The lowest deck of a small underwater vehicle ties two side plates together and carries the battery pod, gripper and ballast. Datum: plate centre, x to port, y aft.

- Side plates: inner faces at x = ±159 mm. M5 screws enter from outside at y = ±55 and ±112, 6 mm above the underside.
- M5 screws from below hold:
  - pod supports at (±38, -15) and (±38, 95)
  - ballast at x = -117.5 and -82.5 for y = 59 and 95, and at x = 82.5 and 117.5 for y = -73 and -109
  - gripper clamps at (-47.5, -98), (-75.4, -109.2), (-66.3, -51.6) and (-94.1, -62.9)
- These need about 8 mm of screw above the plate.
- Two vertical thrusters, with 80 mm outlets centred at (±108, 0), blow down through this level.
- Load: 2.5 kg pod, 1 kg ballast, 30 N on the gripper.
- Fresh and sea water. 50 a year, no tooling budget.

The loads are small, so water and fastening decide the material. HDPE doesn't corrode and is slightly lighter than water, so the plate costs no buoyancy. A flat outline can be routed from sheet without a tool.

The thickness is 12 mm. The side screws need threaded inserts in the edge, and their 6 mm holes then have 3 mm of plastic above and below. It also leaves 8 mm of an M5 x 20 screw for the parts on top. The edge holes are 13 mm deep for 10 mm inserts.

The plate is 318 x 256 mm, which fills the width between the side plates and takes the outermost screws at y = ±112. Two windows of 74 x 80 mm let nearly all of the thrusters' wash through and leave 16 mm of plate at each side. They are centred at x = ±106 mm, so the plate still covers up to 5 mm of each outlet outboard and 1 mm inboard, about 3% of its area, which costs a little thrust. Their corners have a 12 mm radius, which a router cutter follows easily. All vertical holes are plain 5.5 mm clearance holes. The bow edge has a shallow recess, 14 mm deep.

The model, in build123d:

```python
"""Bottom plate. The origin is the centre of its underside; x points to port, y aft."""

import math
from build123d import *

CLEARANCE = {2: 2.4, 3: 3.4, 4: 4.5, 5: 5.5, 6: 6.6}  # ISO 273, medium
SIDE_X = 159
WINDOW_R = 12
PLATE_T = 12
FLOOR_Z = 4
FLOOR_TOP = FLOOR_Z + PLATE_T
FLOOR_Y, RECESS_Y, RECESS_X = 128, 114, (28, 50)
FLOOR_WINDOW_X, FLOOR_WINDOW = 106, (74, 80)  # under the vertical thrusters
FLOOR_SCREW_Y = (55, 112)
INSERT_D = 6
INSERT_HOLE = 13
SADDLE_Y = (-15, 95)
SADDLE_X = 38
CLAW_AT, CLAW_YAW, CLAW_CLAMP_Z = (-12, -226), 22, (-132, -182)
CLAMP_H = 25
CLAMP_PITCH = 30
BALLAST_PITCH = 35
BALLAST_AT = [(-100, 59), (-100, 95), (100, -73), (100, -109)]  # trims the vehicle level and 3 N light in fresh water
QUADRANTS = [(1, -1), (-1, -1), (1, 1), (-1, 1)]  # port bow, starboard bow, port stern, starboard stern


def polar(radius, angle):
    return radius * math.cos(math.radians(angle)), radius * math.sin(math.radians(angle))


def facing(at, z, x=None):
    """A place whose z axis, the way a screw's head looks, is z."""
    return Plane(origin=at, z_dir=z, x_dir=x).location


def corners(sketch, points):
    return [min(sketch.vertices(), key=lambda v: math.dist((v.X, v.Y), p)) for p in points]


def clamp_screws(place):
    return [place * facing((x, -CLAMP_H, 0), (0, -1, 0)) for x in (-CLAMP_PITCH / 2, CLAMP_PITCH / 2)]


CLAW = facing((*CLAW_AT, FLOOR_TOP + CLAMP_H), (*polar(1, CLAW_YAW - 90), 0), (*polar(1, CLAW_YAW), 0))
CLAW_CLAMPS = [CLAW * Pos(0, 0, z) * Rot(0, 180, 0) for z in CLAW_CLAMP_Z]
SADDLE_HOLES = [(s * SADDLE_X, y) for y in SADDLE_Y for s in (-1, 1)]
BALLAST_HOLES = [(x + s * BALLAST_PITCH / 2, y) for x, y in BALLAST_AT for s in (-1, 1)]
CLAW_HOLES = [tuple(p.position)[:2] for clamp in CLAW_CLAMPS for p in clamp_screws(clamp)]

recess = [(-RECESS_X[1], -FLOOR_Y), (-RECESS_X[0], -RECESS_Y), (RECESS_X[0], -RECESS_Y), (RECESS_X[1], -FLOOR_Y)]
with BuildPart() as plate:
    with BuildSketch() as face:
        Polygon((-SIDE_X, -FLOOR_Y), *recess, (SIDE_X, -FLOOR_Y), (SIDE_X, FLOOR_Y), (-SIDE_X, FLOOR_Y), align=None)
        fillet(corners(face, recess), WINDOW_R)
        with GridLocations(2 * FLOOR_WINDOW_X, 1, 2, 1):
            RectangleRounded(*FLOOR_WINDOW, WINDOW_R, mode=Mode.SUBTRACT)
    extrude(amount=PLATE_T)
    with Locations(SADDLE_HOLES + BALLAST_HOLES + CLAW_HOLES):
        Hole(CLEARANCE[5] / 2)
    with Locations([facing((sx * SIDE_X, sy * y, PLATE_T / 2), (sx, 0, 0)) for sx, sy in QUADRANTS for y in FLOOR_SCREW_Y]):
        Hole(INSERT_D / 2, INSERT_HOLE)

result = plate.part
```
